This is the outer shell of a robot joint: it holds the motor's hub at the rear in line with the gearbox plate at the front, and carries up to 73 W of heat and 14 N m of motor reaction forward. Measured from the shell's rear face, the hub has a 112.98 h6 spigot from 2 to 7.5 mm, the plate has one from 53 to 66 mm with a 112.8 mm lead from 49.5 mm, and its 118 mm shoulder lies at 66 mm; both have twelve radial M3 threads, at 5 and 62 mm, at 15° and every 30° on, for countersunk screws. A 111.4 mm rotor spins inside from 10.4 to 32.7 mm, a 111.2 mm cover closes the first 2 mm, the robot allows 135 mm across, and 1,000 are needed a year.

The two spigots set the rotor's alignment, so both 113 H6 seats are bored in one pass. I turn the shell from 6061 tube, which conducts well and needs no casting tool.

Between the seats the bore opens to 113.4 mm, leaving 1 mm round the rotor. The thinnest wall there is 2.3 mm. Over the 42 mm between seats it gives at most 0.042 / (167 x 0.00084) = 0.30 K/W.

A 111.4 mm lip at the rear stops against the hub and surrounds the cover. Ten grooves, 1.5 mm wide and 1 mm deep, leave eleven ribs at 120 mm diameter. They add surface for moving air, though little in still air, and the ribs keep extra metal in the heat path.

The plain end bands are 2.5 mm thick at the seats. That takes a countersink for an M3 head sunk 0.1 mm, with about 0.7 mm of straight hole below. The 24 holes are drilled in an indexing jig.

The model, in CadQuery:

```python
"""Barrel."""

import cadquery as cq

LENGTH = 73
BODY_D, RIB_D = 118, 120
EDGE, LEAD = 0.3, 0.5  # broken edge, lead-in chamfer
CLEAR = {2: 2.4, 2.5: 2.9, 3: 3.4}  # clearance holes
CSK_D = {2.5: 5.6, 3: 6.72}  # ISO 10642 heads
SINK = 0.1  # countersunk heads lie this far under the surface
PLATE_T = 7
Z_SEAM = LENGTH - PLATE_T
STATIONS = 12  # radial screws at each end
STEP = 360 / STATIONS
SPIGOT_D = 113
Z_SKIRT = 49.5
RIBS, RIB_PITCH, GROOVE_W = 11, 4.2, 1.5
Z_RIB_FRONT = 57.8
Z_RIB_REAR = Z_RIB_FRONT - RIBS * RIB_PITCH + GROOVE_W
Z_FRONT_SCREWS, Z_REAR_SCREWS = 62, 5
RADIAL_M = 3
BARREL_BORE, LIP_D, RAMP = 113.4, 111.4, 1  # the wall carries the motor's heat to the ribs and the front plate
Z_FLOOR = 7.5
COVER_T = 2
RADIAL_ANGLES = [STEP * (k + 0.5) for k in range(STATIONS)]
GROOVE_Z = [Z_RIB_FRONT - RIB_PITCH * k for k in range(1, RIBS)]  # the rear flank of each groove


def chamfered(points):
    """Corners (r, z), where (r, z, c) stands for one with a chamfer c."""
    out = []
    for k, (r, z, *c) in enumerate(points):
        here = cq.Vector(r, z)
        for other in (points[k - 1], points[(k + 1) % len(points)]) if c else ():
            end = here + (cq.Vector(*other[:2]) - here).normalized() * c[0]
            out.append((round(end.x, 4), round(end.y, 4)))
        out += [] if c else [(r, z)]
    return out


def section(points):
    """The half section of a turned piece, ready to revolve."""
    return cq.Workplane("XZ").polyline(chamfered(points)).close()


def radial(angle, r, z):
    """A place on a round face, with z pointing outward."""
    return cq.Location((0, 0, 0), (0, 0, 1), angle) * cq.Location((r, 0, z), (0, 1, 0), 90)


BARREL_OUTSIDE = [(BODY_D / 2, 0, EDGE), (BODY_D / 2, Z_RIB_REAR), (RIB_D / 2, Z_RIB_REAR, EDGE), (RIB_D / 2, Z_RIB_FRONT, EDGE), (BODY_D / 2, Z_RIB_FRONT), (BODY_D / 2, Z_SEAM, 0.2)]
BARREL_INSIDE = [(SPIGOT_D / 2, Z_SEAM, LEAD), (SPIGOT_D / 2, Z_SKIRT), (BARREL_BORE / 2, Z_SKIRT - RAMP), (BARREL_BORE / 2, Z_FLOOR + RAMP),
                 (SPIGOT_D / 2, Z_FLOOR), (SPIGOT_D / 2, COVER_T), (LIP_D / 2, COVER_T), (LIP_D / 2, 0, EDGE)]

barrel = section(BARREL_OUTSIDE + BARREL_INSIDE).revolve(360, (0, 0, 0), (0, 1, 0))

for z in GROOVE_Z:
    top, floor, far = RIB_D / 2, BODY_D / 2, z + GROOVE_W
    groove = section([(floor, z), (top - EDGE, z), (top + EDGE, z - 2 * EDGE), (top + EDGE, far + 2 * EDGE), (top - EDGE, far), (floor, far)])
    barrel = barrel.cut(groove.revolve(360, (0, 0, 0), (0, 1, 0)))

barrel = (
    barrel.copyWorkplane(cq.Workplane("XY"))
    .pushPoints([radial(a, BODY_D / 2 + EDGE, z) for a in RADIAL_ANGLES for z in (Z_FRONT_SCREWS, Z_REAR_SCREWS)])
    .cskHole(CLEAR[RADIAL_M], CSK_D[RADIAL_M] + 2 * (SINK + EDGE), 90, depth=4)
)

result = barrel
```
